This carriage plate joins a bridge's guides to a vertical ram's guides. Datum: ram axis (y) and bridge mid-height (z), in mm.

Bridge side:
- Four blocks, 60 wide, at y ±155, z ±85; M8 on 40 × 40.
- Drive shelf: M10 at y 75, 122, 190, z 202.
- Motor plate: M10 at ±40 (y), ±105 (z) from the pinion.
- Lubricator: M6, 70 × 174, centred y −155, z 385.
- Jack block that pushes the motor plate into mesh: M8 at y 106, z 350 and 390.

Ram side:
- Four blocks, 48 wide, at y ±75, z 25 and 405; M6 on 35 × 35.
- Two 20 mm ribs at y ±155, M10.

Through it: a 70 mm pinion at y 9, z 370, which moves 6.5 toward +y for fitting; sensors at y ±190, z 0; the M8 feed screw of the felt pinion that greases the rack, at y 6, z 230; a cable gland, M16 × 1.5, at y 195, z 315; two grease lines, in 14 mm holes at y ±75, z 237.

On its edges: strikers (M10, z ±25), a chain deck above and covers.

The two sets of block faces lie 25 apart. The ram brings up to 2.8 kN m when the brakes stop it. Thirty a year, in coolant mist.

The plate has to align two guide systems at right angles, so I mill both sets of seats into one piece. It is 6061 precision plate, 630 × 430 × 35 mm, light because it travels. Grooves 5 mm deep on each face leave the required 25 mm between block faces.

The groove walls do the locating. The plate hangs by a shoulder on the upper bridge blocks. On the ram side, a shoulder stands outside each pair of blocks.

The upper ram blocks push with 2,800 / 0.38 = 7.4 kN, 320 mm above the nearest bridge blocks. The plate alone would bend by about 1 mm there, so it is screwed to the two ribs over its height.

The pinion hole is 80 mm, since 70 mm plus 6.5 mm of movement must pass. Counterbores sink the block screws. Anodising protects it from coolant.

The part in FreeCAD (millimetres):

```python
"""Saddle plate.

The origin lies on the ram-side face, at the brief's y 0, z 190. x points down, y as in the brief, z toward the bridge.
Heights among the constants count from the floor; the brief's z 0 is at 3125.
"""

import math
import FreeCAD as App
import Part
from FreeCAD import Vector

RIGHT, LEFT, BACK, FRONT = Vector(1, 0, 0), Vector(-1, 0, 0), Vector(0, 1, 0), Vector(0, -1, 0)
UP, DOWN = Vector(0, 0, 1), Vector(0, 0, -1)
SIDES = (-1, 1)
PITCH = {3: 0.5, 4: 0.7, 5: 0.8, 6: 1, 8: 1.25, 10: 1.5, 12: 1.75, 16: 2, 20: 2.5}
CLEARANCE = {3: 3.4, 4: 4.5, 5: 5.5, 6: 6.6, 8: 9, 10: 11, 12: 13.5, 16: 17.5, 20: 24}
COUNTERBORE = {4: 8, 5: 10, 6: 11, 8: 15, 10: 18, 12: 20}
Y_GUIDE_WIDTH, Y_GUIDE_HOLES = 60, 40
Z_GUIDE_WIDTH, Z_GUIDE_HOLES = 48, 35
SEAT_T = 14.5
STRIKER_SCREWS = 50
SENSOR_HOLE = 12.5
MODULE = 3
TEETH = 20
TOOTH_PITCH = 10
PINION_R = TEETH * TOOTH_PITCH / math.tau
RACK_W = 29
MESH = RACK_W - MODULE + PINION_R  # from the rack's back to the pinion's axis
REACH = 90
SMALL_PLATE_T = 15
LARGE_PLATE_W, LARGE_EARS = 150, 210
MOTOR_SLOTS_Y = 80
OUT_OF_MESH = 6.5
JACK_OFF = 22.5
JACK_SCREWS = 40
FELT_TEETH = 18
FELT_MESH = RACK_W - MODULE + FELT_TEETH * TOOTH_PITCH / math.tau
Z_FELT = 140
LUG_OUT = 24
LUBRICATOR_L, LUBRICATOR_SCREWS, LUBRICATOR_THREAD = 150, 70, 6  # l runs from lug to lug
BRIDGE_TUBE_H, BRIDGE_Z = 250, 3125
Y_RAILS_APART = 170
Y_BLOCK = 155
Y_SENSOR = 190
BRIDGE_TOP = BRIDGE_Z + BRIDGE_TUBE_H / 2
SLIDE_L, SLIDE_W, SLIDE_T = 630, 430, 35
SLIDE_Z, GROOVE = 3315, 5  # the blocks sit in milled grooves
SLIDE_TOP, SLIDE_BOTTOM = SLIDE_Z + SLIDE_L / 2, SLIDE_Z - SLIDE_L / 2
Z_BLOCKS_Z, Z_RAIL_Y, Z_RACK_Y, Z_PINION_Z, Z_PINION_HOLE = (3150, 3530), 75, -49, 3495, 80
Y_GROOVES = []
for s, play in zip(SIDES, (2, 0)):
    x = SLIDE_Z - BRIDGE_Z - s * Y_RAILS_APART / 2
    Y_GROOVES.append((x - Y_GUIDE_WIDTH / 2 - play, x + Y_GUIDE_WIDTH / 2 + 2))
Z_GROOVES = [sorted((s * 40, s * (Z_RAIL_Y + Z_GUIDE_WIDTH / 2))) for s in SIDES]
SADDLE_PUMP_AT, GREASE_HOLE, GREASE_HOLE_Z = (-155, 3510), 14, 3362
SHELF_T = 25
SHELF_SCREWS_Y = (75, 122, 190)
SHELF_TOP = BRIDGE_TOP + SEAT_T + REACH - SMALL_PLATE_T
CHEEK_Y = Y_BLOCK
CHEEK_SCREWS_Z = (3095, 3155, 3270, 3400, 3470, 3530, 3580)
DECK_SCREWS_Y = (-50, 15, 90)
COVER_SCREWS_Z = (3040, 3260, 3400)
SKIRT_SCREWS_Y = (-100, 0, 100)
GLAND_Y, GLAND_Z = 195, 3440
DRIVE_X, DRIVE_Y = SLIDE_Z - Z_PINION_Z, Z_RACK_Y + MESH


def grid(dx, dy, z=0, x=0, y=0):
    return [(x + i * dx / 2, y + j * dy / 2, z) for i in SIDES for j in SIDES]


def plain(d, depth, points, along=DOWN):
    return [Part.makeCylinder(d / 2, depth, Vector(*p), along) for p in points]


def clear(m, depth, points, along=DOWN, sink=0):
    holes = plain(CLEARANCE[m], depth, points, along)
    if sink:
        holes += plain(COUNTERBORE[m], sink, points, along)
    return holes


def tapped(m, depth, points, along=DOWN, blind=False):
    holes = plain(m, depth, points, along)
    if blind:
        holes += plain(m - PITCH[m], depth + 3 * PITCH[m], points, along)
    return holes


def slide_spots(height, points):
    """Points given by the brief's y and the height above the floor, at a height above the ram-side face."""
    return [(SLIDE_Z - z, y, height) for y, z, *_ in points]


STRIKER_Z = [BRIDGE_Z + s * STRIKER_SCREWS / 2 for s in SIDES]

SLIDE_HOLES = {
    "Z blocks": clear(6, SLIDE_T, slide_spots(SLIDE_T, [p for s in SIDES for z in Z_BLOCKS_Z for p in grid(Z_GUIDE_HOLES, Z_GUIDE_HOLES, 0, s * Z_RAIL_Y, z)]), sink=12),
    "Y blocks": clear(8, SLIDE_T, slide_spots(0, [p for y, z, _ in grid(2 * Y_BLOCK, Y_RAILS_APART, y=BRIDGE_Z) for p in grid(Y_GUIDE_HOLES, Y_GUIDE_HOLES, 0, y, z)]), UP, 14),
    "cheeks": clear(10, SLIDE_T, slide_spots(SLIDE_T, [(s * CHEEK_Y, z) for s in SIDES for z in CHEEK_SCREWS_Z]), sink=16),
    "shelf": clear(10, SLIDE_T, slide_spots(0, [(y, SHELF_TOP - SHELF_T / 2) for y in SHELF_SCREWS_Y]), UP, 16),
    "striker, front": tapped(10, 18, slide_spots(SLIDE_T / 2, [(-SLIDE_W / 2, z) for z in STRIKER_Z]), BACK, True),
    "striker, rear": tapped(10, 18, slide_spots(SLIDE_T / 2, [(SLIDE_W / 2, z) for z in STRIKER_Z]), FRONT, True),
    "sensors": plain(SENSOR_HOLE, SLIDE_T, slide_spots(SLIDE_T, [(s * Y_SENSOR, BRIDGE_Z) for s in SIDES])),
    "gland": tapped(16, SLIDE_T, slide_spots(SLIDE_T, [(GLAND_Y, GLAND_Z)])),
    "grease lines": plain(GREASE_HOLE, SLIDE_T, slide_spots(SLIDE_T, [(s * Z_RAIL_Y, GREASE_HOLE_Z) for s in SIDES])),
    "lubricator": tapped(LUBRICATOR_THREAD, 14, slide_spots(SLIDE_T, grid(LUBRICATOR_SCREWS, LUBRICATOR_L + LUG_OUT, 0, *SADDLE_PUMP_AT)), DOWN, True),
    "deck": tapped(8, 19, slide_spots(SLIDE_T / 2, [(y, SLIDE_TOP) for y in DECK_SCREWS_Y]), RIGHT, True),
    "skirt": tapped(6, 13, slide_spots(SLIDE_T / 2, [(y, SLIDE_BOTTOM) for y in SKIRT_SCREWS_Y]), LEFT, True),
    "cover, front": tapped(6, 13, slide_spots(SLIDE_T / 2, [(-SLIDE_W / 2, z) for z in COVER_SCREWS_Z]), BACK, True),
    "cover, rear": tapped(6, 13, slide_spots(SLIDE_T / 2, [(SLIDE_W / 2, z) for z in COVER_SCREWS_Z]), FRONT, True),
    "motor plate": tapped(10, SLIDE_T, grid(LARGE_EARS, MOTOR_SLOTS_Y, SLIDE_T, DRIVE_X, DRIVE_Y)),
    "jack block": tapped(8, SLIDE_T, [(DRIVE_X + s * JACK_SCREWS / 2, DRIVE_Y + LARGE_PLATE_W / 2 + JACK_OFF, SLIDE_T) for s in SIDES]),
    "felt pinion": clear(8, SLIDE_T, [(DRIVE_X + Z_FELT, DRIVE_Y + FELT_MESH - MESH, SLIDE_T)]),
}

saddle = Part.makeBox(SLIDE_L, SLIDE_W, SLIDE_T, Vector(-SLIDE_L / 2, -SLIDE_W / 2, 0))
saddle = saddle.cut(Part.makeCylinder(Z_PINION_HOLE / 2, SLIDE_T, Vector(DRIVE_X, DRIVE_Y + OUT_OF_MESH / 2, 0)))
for low, high in Y_GROOVES:
    saddle = saddle.cut(Part.makeBox(high - low, SLIDE_W, GROOVE, Vector(low, -SLIDE_W / 2, SLIDE_T - GROOVE)))
for low, high in Z_GROOVES:
    saddle = saddle.cut(Part.makeBox(SLIDE_L, high - low, GROOVE, Vector(-SLIDE_L / 2, low, 0)))
for holes in SLIDE_HOLES.values():
    saddle = saddle.cut(holes)

result = saddle.removeSplitter()
Part.show(result)
```
